The left wing of a drone comes apart halfway along. Wanted is the rib that ends the inner panel at this joint, 60 a year.

Datum: main spar axis in the joint plane; sizes in mm, aft and up.
- Section: chord 330, nose 101 ahead, chord line 16 down, 14% thick, 4% camber; skins of 0.8 on 0.2 of adhesive. Per 100 inboard the nose lies 3.85 further ahead and the trailing edge 9.35 further aft.
- Three tubes end here: main spar, 30 diameter, at the datum; rear spar, 16, at 135 aft, 6 down; and a sleeve, 22, at 29 ahead, 9 down. The outer wing's spar plugs into the sleeve and loads it with 720 N in a 2.5 g gust. The sleeve is bonded here; the other two must slide.
- One connector socket, 12 diameter, 14 deep, at 80 aft, 6 down, with a keyway 3.1 wide and 1.2 deep on its aft side.
- One draw latch of 200 N on the underside, 35 aft. Its keeper needs a pocket 22 wide, 26 long and 9 deep, and two 2.2 mm screws.

Main spar and sleeve lie so close that one piece should hold both. Sintered PA12 allows it, with the socket and latch seats in the same piece.

The sleeve's 720 N goes into the main spar next to it. Their bores, 22.3 and 30.3, lie 4.1 mm apart, and the seats run through the rib's whole depth. But the seats' walls, 26 and 34 outside, miss each other by 0.4 mm, and by themselves they would be tied together only by the joint face, 2.5 thick. So a web 10 high joins them over the whole depth; its shear stress is 720 / (10 x 31) = 2.3 MPa. The sleeve's axis lies 13 from the web's middle, so the load bends the web too: without the joint face's help that is 6 x 720 x 13 / (31 x 10 x 10) = 18 MPa, against the 45 or so at which sintered PA12 breaks. With the load so spread over 31 mm, the bearing pressure is 720 / (22 x 31) = 1.1 MPa. Shear and bearing pressure are low for PA12, and the bending leaves a factor of 2.5. Adhesive fills the play in all three bores; the two spars are waxed there, so the rib slides on them.

The depth of 31 holds the keeper's pocket, 26 long, and its rim of 3. Ahead of the sleeve and behind the rear spar only a flange 12 deep remains, for the skins. The joint face is 2.5 thick. The socket's bore ends on a shoulder, so mating can't push it inward.

The model, in CadQuery:

```python
"""Left joint rib, in the drone's coordinates: x outboard, y aft, z up. The main spar's axis meets the joint plane at (1010, 665, 432)."""

import math
import cadquery as cq

WING_WALL = 0.8
PRINT_WALL = 1.1
GLUE = 0.2  # bond line under a skin
FIT = 0.3  # a tube, pin or connector in a sintered or laser-cut seat
LEAD_IN = 0.5
PILOT = 1.7  # pilot holes for 2.2 tapping screws
ROOT_X = 155
JOINT_X = 1010
WING_Z = 416
ROOT_LE, ROOT_TE, LE_SWEEP, TE_SWEEP = 531, 974, 0.0385, -0.0935
WING_THICK, WING_CAMBER, WING_EDGE = 0.14, 0.04, 1.0  # half of the trailing edge is one skin
MAIN_SPAR, REAR_SPAR, OUTER_SPAR = (665, 432), (800, 426), (636, 423)  # y, z
MAIN_D, REAR_D, SLEEVE_D = 30, 16, 22  # carbon tubes, outside
SEAT_WEB = (OUTER_SPAR[0], MAIN_SPAR[0], 422, 432)  # y, y, z, z: it leads the sleeve's load into the main spar's seat
JOINT_LATCH = 700
JOINT_SIGNAL = (745, 426)
SADDLE_LAP = 12
LATCH_POCKET, LATCH_DEPTH, LATCH_PAD = (22, -26, 46), 9, 3
KEEPER_SCREWS = [(-17, -4.5), (-17, 4.5)]
SIGNAL_D = 12
SOCKET_DEPTH = 14
KEYWAY = (3.1, 1.2)
SHOULDER = 1.5
LENGTH = 31
UNDER = WING_WALL + GLUE
TUBES = [(MAIN_SPAR, MAIN_D), (REAR_SPAR, REAR_D), (OUTER_SPAR, SLEEVE_D)]


def block(x0, x1, y0, y1, z0, z1):
    return cq.Workplane("XY", origin=(x0, y0, z0)).box(x1 - x0, y1 - y0, z1 - z0, centered=False)


def spanwise(d, at, depth):
    """A cylinder from the joint plane inboard."""
    return cq.Workplane("YZ", origin=(JOINT_X, *at)).circle(d / 2).extrude(-depth)


def bore(d, at, depth):
    """A hole from the joint plane inboard, with a lead-in at its mouth."""
    lead_in = cq.Solid.makeCone(
        d / 2 + 2 * LEAD_IN, d / 2 - LEAD_IN, 3 * LEAD_IN,
        cq.Vector(JOINT_X + LEAD_IN, *at), cq.Vector(-1, 0, 0),
    )
    return spanwise(d, at, depth).union(cq.Workplane(obj=lead_in))


def solve(f, low, high):
    """Where f changes sign between low and high."""
    for _ in range(40):
        mid = (low + high) / 2
        low, high = (mid, high) if (f(mid) > 0) == (f(low) > 0) else (low, mid)
    return low


def foil_point(t, lead, chord, thick, camber, edge, wall=0):
    """y, z at t: -1 is the trailing edge below, 0 the nose, 1 the trailing edge above."""
    def on(t):
        u, r = t * t, abs(t)
        half = 5 * thick * chord * (0.2969 * r - 0.126 * u - 0.3516 * u ** 2 + 0.2843 * u ** 3 - 0.1036 * u ** 4) + edge * u
        z = camber * chord * u * (1 - u) * (1 - 0.625 * u) / 0.18 + (half if t > 0 else -half)
        return cq.Vector(lead + u * chord, z)
    way = (on(t + 0.001) - on(t - 0.001)).normalized()
    return on(t) + cq.Vector(way.y, -way.x) * wall


def foil_wire(point, end=1.0):
    """A closed section through point(t), cut off square at that share of the chord."""
    points = [point(k / 14 * math.sqrt(end)) for k in range(-14, 15)]
    return cq.Wire.assembleEdges([
        cq.Edge.makeSpline(points, parameters=[float(k) for k in range(29)]),
        cq.Edge.makeLine(points[-1], points[0]),
    ])


def leading(x):
    return ROOT_LE + LE_SWEEP * (x - ROOT_X)


def trailing(x):
    return ROOT_TE + TE_SWEEP * (x - ROOT_X)


def wing_point(x, t, wall=0):
    p = foil_point(t, leading(x), trailing(x) - leading(x), WING_THICK, WING_CAMBER, WING_EDGE, wall)
    return cq.Vector(x, p.x, WING_Z + p.y)


def wing_z(x, y, side):
    return wing_point(x, side * solve(lambda t: wing_point(x, side * t).y - y, 0, 1)).z


def wing(x0, x1, wall):
    end = 0.96 if wall <= PRINT_WALL else 0.9
    sections = [foil_wire(lambda t: wing_point(x, t, wall), end) for x in (x0, x1)]
    return cq.Workplane(obj=cq.Solid.makeLoft(sections, True))


LATCH_Z = round(wing_z(JOINT_X, JOINT_LATCH, -1)) + LATCH_DEPTH


def latch_block(z0, z1, grow=0):
    """The latch's rounded outline, from z0 to z1 above its seat."""
    width, low, high = LATCH_POCKET
    return (
        cq.Workplane("XY", origin=(JOINT_X + (low + high) / 2, JOINT_LATCH, LATCH_Z + z0))
        .box(high - low + 2 * grow, width + 2 * grow, z1 - z0, centered=(True, True, False))
        .edges("|Z")
        .fillet(6.5 + grow)
    )


# the room inside the flange, around the seats for tubes, connector and latch, and the web between two tubes' seats
x0, x1 = JOINT_X - LENGTH, JOINT_X
room = wing(x0 - 2.5, x1 - 2.5, UNDER + 1)
for at, d in TUBES:
    room = room.cut(spanwise(d + 4, at, LENGTH))
room = (
    room.cut(spanwise(SIGNAL_D + 4, JOINT_SIGNAL, SOCKET_DEPTH + SHOULDER))
    .cut(latch_block(-30, 7.5, LATCH_PAD))
    .cut(block(x0, x1, *SEAT_WEB))
)

rib = wing(x0, x1, UNDER).cut(room)

# the flange is short fore and aft of the seats
lap = (x0 - 1, JOINT_X - SADDLE_LAP)
fore = OUTER_SPAR[0] - SLEEVE_D / 2 - 4
aft = REAR_SPAR[0] + REAR_D / 2 + 4
rib = rib.cut(block(*lap, 400, fore, 380, 500)).cut(block(*lap, aft, 1100, 380, 500))

for at, d in TUBES:
    rib = rib.cut(bore(d + FIT, at, LENGTH + 1))

# a bore with a key and a shoulder, and a way on for the leads
y, z = JOINT_SIGNAL
half = (KEYWAY[0] - FIT) / 2
key = block(
    JOINT_X - 2 * SOCKET_DEPTH, JOINT_X - 3 * LEAD_IN,
    y + SIGNAL_D / 2 - KEYWAY[1] + FIT / 2, y + SIGNAL_D,
    z - half, z + half,
)
socket = (
    bore(SIGNAL_D + FIT, JOINT_SIGNAL, SOCKET_DEPTH)
    .union(spanwise(SIGNAL_D - 2 * SHOULDER, JOINT_SIGNAL, 1.5 * SOCKET_DEPTH))
    .cut(key)
)
rib = rib.cut(socket)

pilots = (
    cq.Workplane("XY", origin=(JOINT_X, JOINT_LATCH, LATCH_Z - 1))
    .pushPoints(KEEPER_SCREWS)
    .circle(PILOT / 2)
    .extrude(7.3)
)
result = rib.cut(latch_block(-30, 0)).cut(pilots)
```
